An outboard thruster's leg clamp swings between two side plates of a stern bracket. You have the outboard plate, the one from which a hand-turned locking screw is put in. Two per boat, 24 a year, in salt spray.

Datum: the leg's axis, at the top of the clamp. Forward and down are measured from there.
- The bracket's aluminium back plate, 95 mm high, has its after face 65.2 mm forward. A stop plate closes the bottom between back plate and clamp. Both can be welded to.
- The 8 mm pivot bolt is 28 mm forward and 20 mm down.
- The locking screw, M12 x 1.5, is 20 mm forward and 70 mm down. It screws into your plate.
- A cam lever hangs from 26 mm aft of the axis.

In a grounding the locking screw shears at 4 kN in all. Your plate takes half of that, and 1.8 kN at the pivot. Both holes must line up with the opposite plate.

Two things set this plate: bearing at the holes, and enough metal for a thread. In 4.76 mm 5052-H32 the pivot bears at 1,800 / (8.1 x 4.76) = 47 MPa and the locking screw at 2,000 / (12 x 4.76) = 35 MPa. The M12 x 1.5 thread gets three turns. That is enough, as the screw is loaded across its axis and only turned by hand.

The plate is as high as the back plate, 95 mm, for a weld over the full height. It runs 79 mm aft from there and stops 14 mm behind the leg's axis, 12 mm short of the cam lever. This leaves 34 mm of metal behind the locking screw's centre. The two after corners have a 10 mm radius.

Laser cutting gives the outline. The 8.1 mm pivot hole and the thread are drilled and tapped after welding, in line with the other plate, because welding would pull holes made earlier out of line. Black powder coat protects it, with the holes masked.

The model, in CadQuery:

```python
"""Tapped cheek, drawn flat: x runs aft and y up from the brief's datum, and z = 0 is the middle of the plate's thickness."""

import cadquery as cq

PLATE = 3.04
THICK = 4.76
TRANSOM_X = 1831
LEG_X = 1904
CLAMP_H = 95
CROSS_X = -28
CROSS_Z = -20
CROSS_HOLE = 8.1
CHEEK_X = 14
RING_X = -20
RING_Z = -70
RING_THREAD = 12
TRANSOM_AFT = TRANSOM_X + PLATE

ring_hole = RING_THREAD

root = TRANSOM_AFT + THICK - LEG_X
cross = cq.Workplane("XY").center(CROSS_X, CROSS_Z).circle(CROSS_HOLE / 2).extrude(THICK, both=True)
ring = cq.Workplane("XY").center(RING_X, RING_Z).circle(ring_hole / 2).extrude(THICK, both=True)
cheek = (
    cq.Workplane("XY")
    .polyline([(root, 0), (CHEEK_X, 0), (CHEEK_X, -CLAMP_H), (root, -CLAMP_H)])
    .close()
    .extrude(THICK / 2, both=True)
    .edges("|Z and >X")
    .fillet(10)
    .cut(cross)
    .cut(ring)
)

result = cheek
```
